An underwater vehicle is charged through a socket on its shoulder. This part closes the socket against the sea during dives to 300 m, where the pressure is 3 MPa outside and the space beneath stays at one atmosphere.

- Datum: the flat face of the boss, on the socket's axis.
- A crown stands 7 mm up from that face, the last 0.7 mm of it chamfered. It has an M36 x 1 outside thread that stops 1.5 mm above the face.
- A 36 x 2 mm O-ring lies round the crown's foot, on the face.
- Nothing inside the crown stands higher than its rim.
- Screw heads in the face begin 28.7 mm from the axis.
- It is fitted by hand, and must still come off if it has stuck after a dive.
- It lives in salt water and sun.
- 30 are needed a year.

The sea presses on a roof over a 35 mm opening, so the roof's thickness comes first. I turn the cap from 6061-T6, then anodise and paint it. The roof is 3.5 mm thick in the middle and 2.3 mm in a ring near the wall. If the edge is held stiff, that ring sees 0.75 x 3.02 x (17.5/2.3)² = 131 MPa, about half of yield.

The rim is 52 mm across and clears the screw heads by 2.7 mm. A recess 1.5 mm deep squeezes the 2 mm O-ring by a quarter when the rim meets the boss. From there depth pushes the cap harder onto its seat, so the thread only has to hold it in air. The thread starts 2.8 mm up, clear of the crown's unthreaded foot, and 3.5 mm of it engages. Two 3 mm holes in the rim take a hook spanner when fingers can't free it.

The model, in OpenSCAD:

```openscad
// Port cap.

$fn = 180;
eps = 0.01;

SEAT_W = 2.7;
SEAT_DEPTH = 1.5;
CAP_R = 26;
CAP_H = 12.5;

BOSS_NECK_R = 18;
CAP_THREAD_L = 8.6;
RUN_OUT = 2.8;
CAP_DISC = [14, 1.2];

CAP_OUTSIDE = [
    [0, 0],
    [CAP_R - 0.5, 0],
    [CAP_R, 0.5],
    [CAP_R, CAP_H - 4.5],
    [CAP_R - 6, CAP_H],
    [CAP_DISC[0] + CAP_DISC[1], CAP_H],
    [CAP_DISC[0], CAP_H + CAP_DISC[1]],
    [0, CAP_H + CAP_DISC[1]]
];

CAP_INSIDE = [
    [0, -eps],
    [BOSS_NECK_R + SEAT_W, -eps],
    [BOSS_NECK_R + SEAT_W, SEAT_DEPTH],
    [BOSS_NECK_R + 0.1, SEAT_DEPTH],
    [BOSS_NECK_R + 0.1, RUN_OUT],
    [BOSS_NECK_R, RUN_OUT],
    [BOSS_NECK_R, CAP_THREAD_L],
    [BOSS_NECK_R - 0.5, CAP_THREAD_L],
    [BOSS_NECK_R - 0.5, CAP_THREAD_L + 1.6],
    [0, CAP_THREAD_L + 1.6]
];

// On a body that stands along z, with z pointing outward.
module spoke(angle, z, r) {
    rotate([0, 0, angle])
        translate([r, 0, z])
            rotate([0, 90, 0])
                children();
}

// A drilled hole that goes in against z, with its drill point; depth is to the end of the full diameter.
module hole(d, depth, point = 31, lead = 0.6) {
    r = d / 2;
    rotate_extrude()
        polygon([
            [0, -depth - r * tan(point)],
            [r, -depth],
            [r, lead],
            [0, lead]
        ]);
}

module port_cap() {
    difference() {
        rotate_extrude() polygon(CAP_OUTSIDE);
        rotate_extrude() polygon(CAP_INSIDE);

        // for a hook spanner
        for (a = [90, 270])
            spoke(a, 4.5, CAP_R) hole(d = 3, depth = 3);
    }
}

port_cap();
```
